A round robot looks about with a laser scanner through an open slot between its skirt and the deck above. This part is the floor of that slot and carries the scanner's cradle.

From the robot's vertical axis, with forward as the reference:

- It rests on four posts, each with an M3 thread at 191 mm radius, 55 degrees from straight ahead and straight back.
- The skirt's inside has a 212 mm radius; in front it is flat, 203.3 mm from the axis.
- Four uprights, 24 x 66 mm in section, pass through, centred 104 mm to each side, at 0 and at 118 mm behind the axis.
- The scanner, 68 mm across, rises through it 150 mm ahead. Its cradle, 0.6 kg in all, hangs from four M3 screws at ±55 and ±20 mm from there.
- Two cable grommets for 30 mm holes sit 122 mm behind, 60 to each side.
- Nothing may stand up into the scanner's view.
- One per robot, 300 a year.

Nothing may stick up in the slot, so the screws have to be sunk. A countersunk M3 head needs 1.7 mm of depth; in 3 mm steel that leaves 1.3 mm under it. The load is small, and 3 mm carries the cradle without ribs or folds. The shelf is thus one flat laser-cut sheet, countersunk and powder coated.

Its outline follows the skirt: a circle of 211 mm radius, cut straight at 202.5 mm in front. That leaves about 1 mm all round, so a knocked skirt panel does not rub at once and little dirt falls through.

The shelf is lowered over the four uprights, through openings with 1.5 mm of room on each side. The scanner's hole is 76 mm, 4 mm clear all round, because cradle and scanner are fitted first and the shelf comes down over them.

Two 30 mm holes take the grommets.

The model, in FreeCAD:

```python
"""Shelf. The black floor of the lidar slot. The robot's axis is z, forward is -y, and z = 0 is the underside."""

import math
import FreeCAD as App
import Part
from FreeCAD import Vector

SEAM_ANGLE = 55  # from straight ahead, and from straight back, to the posts
CLEAR = {3: 3.4, 4: 4.5, 5: 5.5, 6: 6.6}  # clearance holes
SINK = {3: 6.8, 4: 9, 5: 11.2}  # countersinks for ISO 10642
SIDES = (1, -1)


def polar(r, angle):
    return r * math.cos(math.radians(angle)), r * math.sin(math.radians(angle))


def grid(dx, dy, x=0, y=0):
    return [(x + i * dx / 2, y + j * dy / 2) for i in SIDES for j in SIDES]


SEAM_ANGLES = (SEAM_ANGLE - 90, 90 - SEAM_ANGLE, 90 + SEAM_ANGLE, 270 - SEAM_ANGLE)  # from +x
POST_SCREW_R = 191
SHEET = 3
SHELF_R = 211
SHELF_FRONT = -202.5
SHELF_LIDAR_D = 76
UPRIGHT_X = 116
UPRIGHT_Y = 118
UPRIGHT_W = 66
UPRIGHT_LEG = 24
GROMMET_D = 30
GROMMETS = [(60, 122), (-60, 122)]  # power, data
UPRIGHTS = [(side, y) for y in (0, UPRIGHT_Y) for side in SIDES]
LIDAR_Y = -150
CRADLE_SCREWS = grid(110, 40, 0, LIDAR_Y)


def circles(d, points):
    return [Part.makeCylinder(d / 2, SHEET, Vector(x, y, 0)) for x, y in points]


def upright_slot(x, y):
    length, width = UPRIGHT_LEG + 3, UPRIGHT_W + 3
    box = Part.makeBox(length, width, SHEET, Vector(x - length / 2, y - width / 2, 0))
    return box.makeFillet(2, [e for e in box.Edges if abs(e.Length - SHEET) < 1e-6])


def countersunk_hole(x, y):
    r, sink_r = CLEAR[3] / 2, SINK[3] / 2
    sink_z = SHEET - (sink_r - r)  # 90 degree countersink
    hole = Part.makeCylinder(r, sink_z, Vector(x, y, 0))
    return hole.fuse(Part.makeCone(r, sink_r, SHEET - sink_z, Vector(x, y, sink_z)))


POST_SCREWS = [polar(POST_SCREW_R, a) for a in SEAM_ANGLES]

front_x = math.sqrt(SHELF_R**2 - SHELF_FRONT**2)
left = Vector(-front_x, SHELF_FRONT, 0)
right = Vector(front_x, SHELF_FRONT, 0)
outline = Part.Wire([
    Part.LineSegment(left, right).toShape(),
    Part.Arc(right, Vector(0, SHELF_R, 0), left).toShape(),
])
shelf = Part.Face(outline).extrude(Vector(0, 0, SHEET))

cutters = [upright_slot(side * (UPRIGHT_X - UPRIGHT_LEG / 2), y) for side, y in UPRIGHTS]
cutters += circles(SHELF_LIDAR_D, [(0, LIDAR_Y)])
cutters += circles(GROMMET_D, GROMMETS)
cutters += [countersunk_hole(x, y) for x, y in POST_SCREWS + CRADLE_SCREWS]
for cutter in cutters:
    shelf = shelf.cut(cutter)

result = shelf
Part.show(result)
```
